A small housing on top of a motor, in which the phase leads turn up into a plug receptacle. The datum is the lead hole's centre.

- Frame top: flat for 33 mm to each side; its rear end is 36 mm behind the datum. Four M4 threads on a 44.45 mm square. The lead bush has a rim 48 mm across, 1.5 high
- Receptacle on top: flange 57.2 mm square with holes on the same square, barrel 48.4 mm across and 8 deep, solder cups reaching 16 mm below the flange
- The flange may stand up to 49 mm above the frame
- Four leads of 7 mm must bend inside
- Rubber gaskets 1 mm thick above and below, squeezed to 0.8 and no further
- Must connect receptacle and frame electrically
- IP67, up to 100 °C
- 2,000 a year

Walls of 3 mm, bosses and small pads in one piece, 2,000 times a year: that is a die casting, in A380. The walls lean for the die.

The foot is 61 mm wide, to stay on the flat, and reaches 34 mm back and 44 mm forward. The top is 60 x 59 mm, enough for the flange, so the front face slopes. A height of 29 mm, with both gaskets, puts the solder cups 14.6 mm above the frame, where the leads can still turn.

The screw holes line up from receptacle to frame, so four long M4 screws clamp the whole stack. They run in cored holes, 4.5 mm at the top and 5.5 at the foot, through 10 mm bosses. The roof is 4 mm thick with a 49.5 mm opening for the barrel.

Pads 0.8 mm high stand on both faces. They stop the squeeze at the right height and, left free of paint, carry the earth connection.

CAD program (build123d, mm):

```python
"""Power box."""

import math
from build123d import *

DRAFT = 1
GASKET_GAP = 0.8
BOX_H, BOX_REAR, BOX_FRONT, BOX_FOOT_W, BOX_TOP_L, BOX_TOP_W, BOX_CORNER = 29, -34, 44, 61, 60, 59, 4
BOX_WALL, BOX_ROOF, BOX_BOSS, BOX_HOLE = 3, 4, 10, 49.5
TOP_STOP_D = 7.5
FOOT_STOP_D = 4
FOOT_STOP_Y = 28
SHELL_32 = (57.2, 44.45, 4.4, 3.2, 50.8, 22.2, 48.4, 8)
CLEARANCE = {3: 3.4, 4: 4.5, 5: 5.5, 6: 6.6, 8: 9, 10: 11}
UP = (Align.CENTER, Align.CENTER, Align.MIN)


def square(pitch):
    return [(a * pitch / 2, b * pitch / 2) for a, b in ((1, 1), (-1, 1), (-1, -1), (1, -1))]


POWER_SCREWS = square(SHELL_32[1])


def on_face(z, points, way=1):
    """Places on a face square to z that looks along +z, or along -z."""
    return Locations(*[Location((x, y, z), (0 if way > 0 else 180, 0, 0)) for x, y in points])


def box_outline(z, wall=0):
    """The box's plan at a height; its front leans back."""
    up = z / BOX_H
    rear, front = BOX_REAR + up * (-BOX_TOP_L / 2 - BOX_REAR) + wall, BOX_FRONT + up * (BOX_TOP_L / 2 - BOX_FRONT) - 1.1 * wall
    with BuildSketch() as plan:
        with Locations(((rear + front) / 2, 0)):
            RectangleRounded(front - rear, BOX_FOOT_W + up * (BOX_TOP_W - BOX_FOOT_W) - 2 * wall, BOX_CORNER - 0.8 * wall)
    return Plane.XY.offset(z) * plan.sketch


def box_bosses():
    with BuildSketch() as bosses:
        for x, y in POWER_SCREWS:
            length, side = 3 * BOX_BOSS, math.copysign(1, y)
            with Locations((x - (length - BOX_BOSS) / 2 * (x < 0), y + side * (length - BOX_BOSS) / 2)):
                RectangleRounded(length if x < 0 else BOX_BOSS, length, BOX_BOSS / 2 - 0.5)
    return bosses.sketch


def box_room():
    with BuildPart() as room:
        loft([box_outline(0, BOX_WALL), box_outline(BOX_H - BOX_ROOF, BOX_WALL)])
        fillet(room.edges().group_by(Axis.Z)[-1], 1.2)
        extrude(box_bosses(), amount=BOX_H, taper=-1.5 * DRAFT, mode=Mode.SUBTRACT)
        with Locations((0, 0, BOX_H - BOX_ROOF)):
            Cone(BOX_HOLE / 2 + 0.3, BOX_HOLE / 2, BOX_ROOF, align=UP)
    return room.part


def box_outside():
    with BuildPart() as outside:
        loft([box_outline(0), box_outline(BOX_H)])
        with on_face(BOX_H, POWER_SCREWS):
            Cone(TOP_STOP_D / 2, TOP_STOP_D / 2 - 0.1, GASKET_GAP, align=UP)
        with on_face(0, [(x, math.copysign(FOOT_STOP_Y, y)) for x, y in POWER_SCREWS], -1):
            Cone(FOOT_STOP_D / 2 + 0.1, FOOT_STOP_D / 2, GASKET_GAP, align=UP)
    return outside.part


with BuildPart() as box:
    add(box_outside())
    add(box_room(), mode=Mode.SUBTRACT)
    with Locations(*POWER_SCREWS):  # cored
        Cone(CLEARANCE[4] / 2 + 0.5, CLEARANCE[4] / 2, BOX_H + GASKET_GAP, align=UP, mode=Mode.SUBTRACT)

result = box.part
```
